Two covers close the sides of a spray robot's wrist, one each side, and I want one design for both.

Zero is the wrist's bending axis on the gasket face; x runs towards the forearm. The wrist's rim is R61 round the axis, then a band of ±52 mm to about x = 226. M4 threads lie at (-53, 0), (100, ±44) and (211, ±44).

On one side a belt drive stands out. Round the axis it is R22 and 18.7 mm high, and round x = 150 it is R22 and 16 mm high, with the belt between. On the other side a Ø90 box round the axis is 6.7 mm high, and a 4 mm hose over it, from x = 0 to 65, reaches 20 mm. On that side too, at x = 158 to 172, a cable clip's Ø18.8 loop, centred 16 mm off the middle, reaches 10.3 mm.

Stay within 28 mm of height. The outside must shed paint, take wiping with thinner and seal to IP65. 400 a year.

The contents are tall only along the middle, so the cover is a shallow tray, 11.5 mm high, with a raised rib 24.5 mm high. The rib is R46 round the axis and 62 mm wide behind it. With 4 mm walls it leaves 20.5 mm inside, and the tray 7.5 mm. That clears the belt drive by 1.8 mm, the cable clip by 3.2 mm, the hose by 0.5 mm and the box by 0.8 mm, or 0.4 mm beside the front screw's boss; check these on the first castings.

The shape is symmetric about x, so one pattern serves both sides. At 400 a year sand casting in A356 suits such a form, and the sides slope for draft. From x = 172 the rib ramps down, so the end that faces the forearm is only 7.5 mm high.

Solid bosses round the five screws carry the clamping force to the gasket. The heads sit in Ø8 seats with 6 mm of metal under them, below the tray's surface. Only the sealing face is machined, and the holes drilled.

The part in build123d (millimetres):

```python
"""Wrist cover."""

import math
from dataclasses import dataclass
from build123d import *

RIM_STOCK = 2
LEAD = 0.6  # lead-in chamfer
METRIC = {3: (0.5, 5.5, 2.5, 3.4), 4: (0.7, 7, 3, 4.5), 5: (0.8, 8.5, 4, 5.5), 6: (1, 10, 5, 6.6),
          8: (1.25, 13, 6, 9), 10: (1.5, 16, 8, 11), 12: (1.75, 18, 10, 13.5)}
FORK_R = 61
FORK_HALF_H = 52
FORK_Y = 65
WRIST_COVER_X, WRIST_COVER_T, WRIST_COVER_H, WRIST_COVER_WALL = 222, 11.5, 24.5, 4
WRIST_BOSS_R, WRIST_RIB_W, WRIST_RAMP_X, WRIST_RAMP_END = 46, 62, 172, 7.5
WRIST_SCREWS = [(-53, 0), (100, 44), (100, -44), (211, 44), (211, -44)]
X = Vector(1, 0, 0)
Y = Vector(0, 1, 0)
UP = (Align.CENTER, Align.CENTER, Align.MIN)


def facing(way, x=0, y=0, z=0):
    """A frame at x, y, z whose z axis points that way."""
    return Location(Plane((x, y, z), Y if way.X else X, way))


def lift(z):
    return Pos(0, 0, z)


def xyz(vector):
    return [round(v, 4) + 0 for v in vector]


FORK_SIDES = [facing(-Y, y=-FORK_Y), facing(Y, y=FORK_Y)]


@dataclass(frozen=True)
class Holes:
    """Like holes at spots of a frame, going down its z axis. kind: drill, tap, ream, spot (a flat seat for a screw's head) or seat (a milled bore)."""
    kind: str
    at: Location
    spots: list
    d: float
    depth: float
    through: bool = False
    above: float = 0  # metal that is cleared over the face
    fine: float = 0  # pitch of a fine thread
    pilot: float = 0  # depth of a tap drill that goes on as a passage

    @property
    def pitch(self):
        return self.fine or METRIC[self.d][0]

    @property
    def pilot_depth(self):
        """Of a blind thread's tap drill."""
        return self.pilot or self.depth + 3 * self.pitch

    def places(self, height=0):
        return [self.at * Pos(x, y, height) for x, y in self.spots]

    def clearance(self, thickness):
        """The holes that these screws pass in a piece that lies on z = 0."""
        return Holes("drill", lift(thickness), self.spots, METRIC[self.d][3], thickness, True)

    def seats(self, z, d, above):
        """The seats of these screws' heads at z, in a piece that lies on z = 0."""
        return Holes("spot", lift(z + above), self.spots, d, above)

    def threads(self):
        return [{"male": False, "d": self.d, "pitch": self.pitch, "from": xyz(p.position), "to": xyz((p * lift(-self.depth)).position)} for p in self.places()]


SIDE_TAPS = [Holes("tap", side, WRIST_SCREWS, 4, 9) for side in FORK_SIDES]


def turned(profile):
    """A solid of revolution about z from (r, z) corners. A third number breaks that corner."""
    with BuildPart() as body:
        with BuildSketch(Plane.XZ):
            Polygon(*broken(profile), align=None)
        revolve(axis=Axis.Z)
    return body.part


def broken(profile):
    corners = []
    for k, (r, z, *edge) in enumerate(profile):
        for other in (profile[k - 1], profile[(k + 1) % len(profile)]) if edge else ():
            share = edge[0] / math.dist((r, z), other[:2])
            corners.append((r + (other[0] - r) * share, z + (other[1] - z) * share))
        corners += [] if edge else [(r, z)]
    return corners


def hole_profile(h):
    r, top, bottom = h.d / 2, h.above + 0.5, -h.depth - (0.5 if h.through else 0)
    if h.kind == "seat":
        return [(0, top), (r + LEAD, top), (r + LEAD, 0), (r, -LEAD), (r, bottom), (0, bottom)]
    if h.kind == "tap" and not h.through:
        core = r - h.pitch / 2
        return [(0, top), (r, top), (r, bottom), (core, bottom), (core, -h.pilot_depth), (0, -h.pilot_depth)]
    if h.kind == "ream" and not h.through:
        return [(0, top), (r, top), (r, bottom), (r - 0.1, bottom), (r - 0.1, bottom - 1), (0, bottom - 1)]
    return [(0, top), (r, top), (r, bottom), (0, bottom)]


def cut_holes(*sets):
    for h in sets:
        cutter = turned(hole_profile(h))
        with Locations(*h.places()):
            add(cutter, mode=Mode.SUBTRACT)


def stacked(levels):
    """A solid through outlines at heights, straight from one to the next."""
    with BuildPart() as body:
        loft([lift(z) * outline for z, outline in levels], ruled=True)
    return body.part


def oblong(x0, x1, y0, y1, corner=0):
    with BuildSketch() as outline:
        with Locations(((x0 + x1) / 2, (y0 + y1) / 2)):
            Rectangle(x1 - x0, y1 - y0)
        if corner:
            fillet(outline.vertices(), corner)
    return outline.sketch


WRIST_COVER_HOLES = [SIDE_TAPS[0].clearance(6), SIDE_TAPS[0].seats(6, 8, WRIST_COVER_T - 6)]


def keyhole(r, half, end, blend):
    """A circle with a band toward +x."""
    with BuildSketch() as outline:
        Circle(r)
        add(oblong(0, end, -half, half))
        fillet(outline.vertices().group_by(Axis.X)[-1], 5)
        fillet(outline.vertices().filter_by_position(Axis.X, 1, r), blend)
    return outline.sketch


def wrist_outline(inset=0):
    return keyhole(FORK_R - inset, FORK_HALF_H - inset, WRIST_COVER_X - inset, 30 + inset)


def wrist_rib(inset=0):
    return keyhole(WRIST_BOSS_R - inset, WRIST_RIB_W / 2 - inset, WRIST_COVER_X - 4 - inset, 6 + inset)


def wrist_cover_body(inset):
    """The cover's outside, or with the wall as inset its inside: a tray with a rib over the belt, sloping off toward the forearm."""
    low = -RIM_STOCK - inset
    slope = (WRIST_COVER_H - WRIST_RAMP_END) / (WRIST_COVER_X - WRIST_RAMP_X)
    with BuildPart() as body:
        add(stacked([(low, wrist_outline(inset)), (WRIST_COVER_T - inset, wrist_outline(inset + 1.2))]))
        add(stacked([(WRIST_COVER_T - inset - 1, wrist_rib(inset)), (WRIST_COVER_H - inset, wrist_rib(inset + 3.5))]))
        if not inset:
            fillet(body.faces().sort_by(Axis.Z)[-1].edges(), 3)
        split(bisect_by=Plane((WRIST_RAMP_X, 0, WRIST_COVER_H - inset), z_dir=(slope, 0, 1)), keep=Keep.BOTTOM)
    return body.part


def wrist_cover_casting():
    with BuildPart() as room:
        add(wrist_cover_body(WRIST_COVER_WALL))
        with Locations(*[(x, y, -2 * WRIST_COVER_WALL) for x, y in WRIST_SCREWS]):
            Cone(7, 8, WRIST_COVER_H, align=UP, mode=Mode.SUBTRACT)
    return wrist_cover_body(0), room.part


casting = wrist_cover_casting()
holes = WRIST_COVER_HOLES

with BuildPart() as cover:
    add(casting[0])
    add(casting[1], mode=Mode.SUBTRACT)
    split(bisect_by=Plane.XY)
    cut_holes(*holes)

result = cover.part
```
